Close the bore in the middle of a robot's tool flange against dust and splashes (IP54), and carry a small circuit board on the inside. Datum is the tool face. The bore is 31.5 H7 and 18 mm deep, ending on a shoulder with a 30 mm opening. Its first 6 mm must stay free for the pilot of whatever tool is fitted. An M3 set screw comes in radially 11.5 mm behind the face. The board hangs on two M2.5 standoffs with 6 mm studs, on a 21 mm circle. A fitter must be able to take the closure out from the front, with no access from behind, and it is turned by half a turn as it goes in to lay the board's wires. It carries no tool load. 500 a year.

The space behind the tool's pilot is 12 mm deep, and the part fills it as a solid 6061 disc, turned to 31.46 mm so that it slides in the H7 bore.

Two grooves run round it. The front one is 3.2 mm wide and 1 mm deep; the set screw's tip enters it and holds the cover at any angle, which the half turn at fitting needs. The rear one takes an O-ring of 1 mm cord. With the fit's play the ring has 0.8 mm of room, a squeeze of 20%. It lies behind the set screw, so nothing leaks past the screw's thread. But it has to pass that screw's hole on its way in and out, where it swells by up to 0.2 mm and a sharp edge can cut it. So the flange's designer is asked to round that hole's edge in the bore by 0.3 mm, all the way round, before a cover is fitted. The rounding ends 1.6 mm short of the ring's groove, so the fitted ring seals on whole bore.

An M6 hole in the middle of the front takes any M6 screw to pull the cover out. It is blind, with 3 mm of metal left behind it. Two blind M2.5 holes in the back, threaded 7 mm deep, take the standoffs' 6 mm studs.

The model, in build123d:

```python
"""Tool cover. z = 0 is its front, 6 mm behind the tool face, and z points into the flange."""

import math
from types import SimpleNamespace
from build123d import *

WRIST_CLOCKING = 60  # wrist 1 about the forearm: its collar is pinned so turned
PITCH = {2: 0.4, 2.5: 0.45, 3: 0.5, 4: 0.7, 5: 0.8, 6: 1}
SLIP = 0.04  # play of a pilot, taken off the shaft
BREAK = 0.3  # broken edge
RIM_SLANT = 25
CAP_OVERLAP = 4
CAP_SEAT, CAP_LAND = 0.5, 1.7  # the rim is milled so far under the cast barrel, and left bare, to centre the cap
CAP_GROOVE_WIDTH = 1.5
CAP_GROOVE_STEP = 1
GASKET_ROOM = 1.35
CLAMP_RING = 5
CLAMP_PILOT = 2
PORT_STEP = 1
CORD_GROOVE = 1.4
CORD_DEPTH = 0.78
PORT_CORD_DEPTH = 1.15
SEAL = 4
WEB = 4
FLANGE_PILOT = 2
SUPPORT_WIDTH = 4
PRELOAD_WASHER, FRICTION_WASHER, PRESSURE_PLATE, BRAKE_SPRING = 1.2, 0.5, 0.8, 1.5
BELL_LIP = 1
BELL_RECESS = 2.1
STAR = 1.5
LOCK_RING = 3.5
BACK_OFF = 0.7
STANDOFF = 6
BOARD = 1.6
BRAKE_PLATE = 6
PLATE_WEB = 2
SOLENOID_SUNK = 0.5  # its seat is spot-faced
READER_HEIGHT = 1
READER_GAP = 0.5
CODE_DISC, CODE_HUB, CODE_SHIFT = 1.2, 3.9, 0.6  # the output's encoder ring, and how far both rings can be shifted
LINER = 0.5
OUTSIDE = dict(
    name=("Large", "Small"),
    d=(116, 76),  # barrel and side port
    front=(-60, -40),  # the housing's face at the output
    port=(70, 48),  # the side port's face
    band=(10, 8),
    gap=(1.5, 2),  # dark seam between two joints
    blend=(28, 18),  # how far the blend of barrel and port reaches at the flanks
    lip=(34, 22.5),  # lower edge of the cap, on the axis
    crown=(53.5, 44.5), crown_slant=(14, 7),  # where the cap begins to round over
    top=(65, 60), top_slant=(9, 7), top_d=(93, 45), top_shift=(5, 0),  # the cap's flat
    tube_d=(102, 76),
    collar=(12.5, 1.5),  # from the port's face to the tube
)
INSIDE = dict(
    wall=(4, 3.5),
    cap_play=(0.25, 0.2), barb=(0.75, 0.55),  # a side: the skirt's play on its seat, and how far a barb reaches in under it
    barb_saw=(80, 63),
    tube_wall=(3, 2.5), sleeve_bore=(91, 66.5), tube_dowel_turn=(180, -90 - WRIST_CLOCKING / 2),
    spigot_d=(104, 67), spigot=(12, 10), spigot_bore=(81, 51),
    port_screw=((4, 12), (3, 8)), port_screw_at=(5.1, 4.1), port_thread=(7.8, 5), port_step_at=(7.9, 6.3), port_ring_at=(10.3, 8.3),
    roller=((70, 100, 13), (30, 55, 10)), roller_pitch=(84.2, 42.1), roller_d=(4.9, 3.8),  # crossed roller bearing
    clamp_screws=(12, 8), clamp_circle=(108, 65),
    land_d=(80, 38),  # under the output seal
    flange_screw=((4, 16), (3, 12)), flange_circle=(57, 23), flange_floor=(6, 5),
    flange_pocket=(67, 30), flange_hole=(24, 12), flange_web=(3.2, 2.6),
    hub_shoulder=(2, 2), hub_screws=(8, 6),
    hub_dowel=((5, 10), (3, 8)), flange_dowel_sunk=(5, 4.5), cup_dowel_sunk=(7.2, 5.8),  # two in each face: they back up the screws' friction in a collision
    gear=(25, 14), spline_d=(85, 50), spline=(10, 6), spline_pass=(93, 51),  # strain wave cup set; its maker bores boss and cam for the hollow shaft
    spline_screw=((4, 12), (3, 10)), spline_screws=(12, 6), spline_circle=(75, 44), head_room=(8, 6.5),
    cup=(21.8, 18.5), cup_bore=(61.3, 34), cup_wall=(0.5, 0.4), boss_d=(45, 26), boss=(3, 2.4),
    cup_screw=((5, 12), (3, 10)), cup_circle=(35.5, 19.5),
    cam=(9, 6), cam_recess=(2, 1.5), cam_screw=((3, 12), (2.5, 8)), cam_circle=(34, 19.5),
    hollow_d=(25, 12), hollow_bore=(22, 10), hollow_flange=(3, 2), support_d=(32, 18),  # bearings 6705 and 6701
    web_bore=(66, 37), carrier_d=(90, 54), carrier_wall=(6.9, 5.3), carrier_flange=(7, 6), dowel=((3, 10), (3, 8)),
    ball=((40, 52, 7), (25, 32, 4)), motor_seal_d=(50, 32), shaft_bore=(28, 14),  # bearings 6808 and 6705
    stator_d=(85, 50), stack=(15, 8),  # standard frames; the large one is stacked 2 longer to order
    winding=(5.5, 4), winding_rim=(2.2, 1.6), stator_bore=(63, 35), rotor_bore=(51, 26),
    bell_d=(101, 65), bell_screw=((3, 10), (2.5, 8)), bell_circle=(94, 57.5), bell_recess=(78, 52), tie_screw=((3, 50), (3, 35)),
    notch=(15, 10), notch_x=(45.5, 27.5), notch_r=(3, 2),  # cable ways past the motor
    lock_d=(50, 32), set_screw=((2, 3), (2, 2.5)), lug_root=(12, 8), lug_tip=(4, 3), keyway=(4, 3),
    pin_r=(35.5, 23.5), pin_d=(5, 4), solenoid=((19, 10.5), (13, 9)), solenoid_thread=((10, 1), (8, 0.75)), solenoid_seat_d=(20, 16),
    pin_spring=(1.5, 0.8), pin_pull=(3.2, 1.3),  # N: the spring, and the over-excited coil, warm, at full stroke
    code_bore=(38.5, 23.5),  # of the motor's encoder ring
    board_hole=(16, 9), board_notch_x=(43, 26),
    pole=(4.2, 2.5), socket=((10, 5), (6.5, 3.4)), plug_out=(4, 2.5), pin_hole=(1.7, 1.1),
    wire=(2.6, 1.7), lead=(2, 1.2), wire_bend=(9.5, 6), wire_x=(50, 30.8), wire_loop=(32, 19),
    motor_torque=(1.6, 0.25), motor_grams=((189, 178, 135), (40, 43, 33)),
    gear_torque=(67, 7.8), gear_grams=((210, 62, 126), (45, 18, 27)),
    rated=(108, 11), peak=(157, 28),  # the gear's largest mean torque, and its peak at start and stop
    roller_load=(27.7, 8.36), roller_grams=((200, 150), (71, 49)),
    waves=(6, 4), preload_force=(60, 30),
    brake_springs=(3, 2), brake_waves=(4, 3), brake_sheet=(0.3, 0.25), brake_free=(2.65, 2.25), brake_force=(60, 16),  # nested wave washers; height and N of each
    brake_slip=(1.8, 0.2),  # N m, on two faces at a friction of 0.22: the lock ring is set to it with a torque gauge, then locked
    pad=((0, -36, 44, 14), (0, -24, 26, 9)),  # thermal pad: x, y, length, width
)


def slanted(size):
    """A size, drawn out by the rim's slant."""
    return size / math.cos(math.radians(RIM_SLANT))


def joint_size(k):
    """One size of joint, with the stations that its parts stack up to along z."""
    j = SimpleNamespace(**{name: both[k] for name, both in {**OUTSIDE, **INSIDE}.items()})
    j.nose = j.front - CLAMP_RING
    j.seam = j.nose - j.gap  # the next link's face
    j.rim = j.lip + CAP_OVERLAP
    j.catch = j.rim - CAP_LAND
    j.cap_grooves = [j.catch - slanted(CAP_GROOVE_WIDTH / 2 + step) for step in (0, CAP_GROOVE_STEP)]
    j.ledge = j.rim + slanted(GASKET_ROOM)
    j.cap_seat_d = j.d - 2 * CAP_SEAT
    j.skirt_d, j.barb_d = j.cap_seat_d + 2 * j.cap_play, j.cap_seat_d - 2 * j.barb
    j.roller_0 = j.front + CLAMP_PILOT
    j.roller_1 = j.roller_0 + j.roller[2]
    j.flange_seat = j.roller_0 - j.flange_floor
    j.hub_0 = j.roller_0 + FLANGE_PILOT + LINER
    j.hub_1 = j.roller_1 + j.hub_shoulder
    j.boss_1 = j.hub_1 + j.boss
    j.hollow_0 = j.hub_1 - 4
    j.spline_0 = j.hub_1 + j.cup
    j.spline_1 = j.spline_0 + j.spline
    j.cam_1 = j.spline_1 - 0.8
    j.shaft_0 = j.cam_1 - j.cam_recess
    j.web_1 = j.spline_1 + WEB
    j.carrier_0 = j.spline_1 + 0.3
    j.front_ball = j.carrier_0 + SEAL + 1
    j.wall_1 = j.web_1 + j.carrier_wall
    j.stack_0 = j.wall_1 + 1 + j.winding
    j.rotor_0, j.rotor_1 = j.stack_0 - 2, j.stack_0 + j.stack + 2
    j.bell_0 = j.stack_0 + j.stack + j.winding + 1
    j.carrier_1 = j.bell_0 + 1.5
    j.rear_ball = j.rotor_1 + 0.5
    j.preload = j.rear_ball + j.ball[2]
    j.bell_lip = j.preload + PRELOAD_WASHER + BELL_LIP
    j.bell_1 = j.bell_lip + BELL_RECESS
    j.spacer_1 = j.bell_lip + 0.5
    j.star_0 = j.spacer_1 + PRESSURE_PLATE + FRICTION_WASHER
    j.spring_0 = j.star_0 + STAR + FRICTION_WASHER + PRESSURE_PLATE
    j.spring_seats = [j.spring_0 + n * j.brake_sheet for n in range(j.brake_springs)]
    j.spring_height = BRAKE_SPRING - (j.brake_springs - 1) * j.brake_sheet
    j.lock_0 = j.spring_0 + BRAKE_SPRING
    j.thread_0, j.thread_1 = j.lock_0 - 1, j.lock_0 + LOCK_RING + 0.3
    j.code_0 = j.lock_0 + LOCK_RING + BACK_OFF
    j.plate_0 = j.bell_1 + STANDOFF
    j.plate_1 = j.plate_0 + BRAKE_PLATE
    j.solenoid_0 = j.plate_1 - SOLENOID_SUNK
    j.board_0 = j.plate_0 + PLATE_WEB + STANDOFF
    j.board_1 = j.board_0 + BOARD
    j.code_1 = j.board_0 - READER_HEIGHT - READER_GAP
    j.shaft_1 = j.code_1 - CODE_DISC - CODE_SHIFT
    j.code_hub = j.code_1 - CODE_DISC - CODE_HUB
    j.output_key, j.motor_key = j.code_hub + 1.6, j.code_0 + 1.4
    j.support_0 = j.code_hub - CODE_SHIFT - SUPPORT_WIDTH
    j.code_d = j.code_bore - 0.5  # of the output's encoder ring
    j.inner_ring_d = j.ball[0] + 0.31 * (j.ball[1] - j.ball[0])  # what may touch a motor bearing's rings
    j.outer_ring_d = j.ball[1] - 0.31 * (j.ball[1] - j.ball[0])
    j.tube_seat = j.tube_d - 2 * j.tube_wall + 0.4
    j.port_seal_d = j.spigot_d - PORT_STEP
    j.port_groove_d = j.port_seal_d - SLIP - 2 * PORT_CORD_DEPTH
    return j


SMALL = joint_size(1)
TOOL_RECESS_D = 31.5
TOOL_COVER, PULLER, PULLER_MOUTH = 12, 6, 7.5  # the hole in the cover's middle takes a screw to pull it by
TOOL_SCREW = (3, 8)
TOOL_SCREW_AT = 5.5
TOOL_GROOVE_D = 29.4
TOOL_RING_AT = 9.6  # behind the set screw, whose hole must be rounded by 0.3 in the flange's bore to let the ring pass
TOOL_BOARD_CIRCLE = 21
DOWN = (Align.CENTER, Align.CENTER, Align.MAX)


def broken(corners):
    """A closed outline of (diameter, z) corners; a third number chamfers that corner."""
    points = []
    for k, (d, z, *size) in enumerate(corners):
        for other in (corners[k - 1], corners[(k + 1) % len(corners)]) if size else ():
            share = size[0] / math.hypot((other[0] - d) / 2, other[1] - z)
            points.append((d + (other[0] - d) * share, z + (other[1] - z) * share))
        points += [] if size else [(d, z)]
    return points


def half_section(outside, inside=None, radius=0, at=Location()):
    """The half section of a round piece, from its outside and its bore, both listed toward +z."""
    inside = inside or [(0, outside[0][1]), (0, outside[-1][1])]
    with BuildSketch(Plane(at * Plane.XZ.location)) as half:
        Polygon(*[(d / 2, z) for d, z in broken(outside + inside[::-1])], align=None)
        if radius:
            fillet([v for v in half.vertices() if outside[0][1] + 0.01 < v.Y < outside[-1][1] - 0.01], radius)
    return half.sketch


def cord_groove(d, z, width=CORD_GROOVE, depth=CORD_DEPTH):
    half, floor = width / 2, d - 2 * depth
    return [(d, z - half), (floor, z - half), (floor, z + half), (d, z + half)]


def circle_of(count, circle, z, start=0, up=True):
    """Places on a bolt circle; their z points out of the face."""
    return [Rot(0, 0, start + 360 * k / count) * Pos(circle / 2, 0, z) * Rot(0 if up else 180, 0, 0) for k in range(count)]


def pattern(spots, d, depth, through=True, tap=0, pitch=0, thread=0, ream=False, counterbore=None, countersink=0):
    return SimpleNamespace(**locals())


def tapped(spots, size, depth, through=True, pitch=0):
    pitch = pitch or PITCH[size]
    return pattern(spots, size - pitch, depth if through else depth + 3 * pitch, through, tap=size, pitch=pitch, thread=depth)


def drill(*patterns):
    """Cuts hole patterns out of the part that is being built."""
    for holes in (holes for holes in patterns if holes.spots):
        steps = [(holes.d, holes.depth), (holes.tap, holes.thread), holes.counterbore or (0, 0)]
        with Locations(*[spot * Pos(0, 0, 0.05) for spot in holes.spots]):
            for d, depth in steps[holes.thread == holes.depth:]:
                if d:
                    Cylinder(d / 2, depth + 0.05, align=DOWN, mode=Mode.SUBTRACT)
            if holes.countersink:
                Cone(0, holes.countersink / 2 + 0.05, holes.countersink / 2 + 0.05, align=DOWN, mode=Mode.SUBTRACT)


def tool_cover_profile():
    d, half = TOOL_RECESS_D - SLIP, TOOL_SCREW[0] / 2 + 0.1
    groove = [(d, TOOL_SCREW_AT - half), (TOOL_GROOVE_D, TOOL_SCREW_AT - half), (TOOL_GROOVE_D, TOOL_SCREW_AT + half), (d, TOOL_SCREW_AT + half)]
    return [(d, 0, 0.2), *groove, *cord_groove(d, TOOL_RING_AT), (d, TOOL_COVER, BREAK)], [(0, 0), (0, TOOL_COVER)]


def tool_board_spots(z):
    return circle_of(2, TOOL_BOARD_CIRCLE, z, 90)


def tool_cover_holes():
    puller = tapped([Rot(180, 0, 0)], PULLER, PULLER, through=False)
    puller.countersink = PULLER_MOUTH
    return [puller, tapped(tool_board_spots(TOOL_COVER), SMALL.bell_screw[0], STANDOFF + 1, through=False)]


with BuildPart() as cover:
    revolve(half_section(*tool_cover_profile()), Axis.Z)
    drill(*tool_cover_holes())

result = cover.part
```
